Each of a camera crane's two hollow tower legs needs a rear wall, so two are made a year. An upright inner plate bounds the leg on one side, and an outer skin leans towards it on the other. From the inner plate's face, the skin is 327.5 mm away at the foot and 222.3 mm away 750 mm up, where the leg's upper part begins. The wall stands on a flat foot plate and leans 3.8° forward. Two brackets join its rear face. One, 100 to 119 mm from the inner plate and 360 to 500 mm up, holds a rod that pushes or pulls with about 1.7 kN, 194 mm behind the wall, and swings with the boom from 31° below level to 37° above it. The other, 205 to 217 mm out and 315 mm up, carries a light hoop.

The wall closes the leg into a box and carries both brackets. It is a flat trapezium of 6.35 mm S235, laser-cut, 746 mm long, 327.4 mm wide at the foot and 222.8 mm at the top. It follows the leaning skin with about 0.1 mm to spare. Cutting and welding don't hold that, so the wall is welded to the foot plate and the inner plate first, and the skin is then laid against the wall and welded to it. The wall stops 4 mm short of the leg's upper part.

I leave it whole. Both brackets land well away from the side edges, and a window there would take away the metal that they are welded to.

When the rod slopes, part of its force acts along the wall, 194 mm behind it, so the bracket also tries to lever itself off. The 140 mm height of its foot spreads that over the plate. That is why the wall is 6.35 mm thick and not sheet.

The part in OpenSCAD (millimetres):

```openscad
// Leg back. x runs up the wall from its foot, and y outward from the crane's middle: the inner plate's face is at y = 177.7.

$fn = 96;

PLATE5 = 4.76;
PLATE6 = 6.35;
PLATE13 = 12.7;
INCH = 25.4;
TUBE3 = 3 * INCH;
TUBE6 = 6 * INCH;
BEAM_Z = 255;
RAIL_Z = BEAM_Z + TUBE6;
RAIL_TOP = RAIL_Z + TUBE3;
FOOT_TOP = RAIL_TOP + PLATE13;
SEAM_Z = 1245;
TOWER_REAR = [497, 447];
// from the crane's middle: the inner plate's nearer face, and the skin's outer face at the top and at the foot
CHEEK_Y = 165;
SKIN_Y = 405;
SKIN_FOOT_Y = 510;
TOWER_INSET = 7;

SKIN_LEAN = atan2(SKIN_FOOT_Y - SKIN_Y, SEAM_Z - FOOT_TOP);
LEG_IN = CHEEK_Y + PLATE13;
LEG_REAR = [
    [TOWER_REAR[0] - TOWER_INSET, FOOT_TOP + 0.45],
    [TOWER_REAR[1] - TOWER_INSET, SEAM_Z]
];

length = norm(LEG_REAR[1] - LEG_REAR[0]) - 4;
foot = SKIN_FOOT_Y - PLATE5 / cos(SKIN_LEAN) - 0.1;

linear_extrude(height = PLATE6)
    polygon([
        [0, LEG_IN],
        [length, LEG_IN],
        [length, foot - length * tan(SKIN_LEAN)],
        [0, foot]
    ]);
```
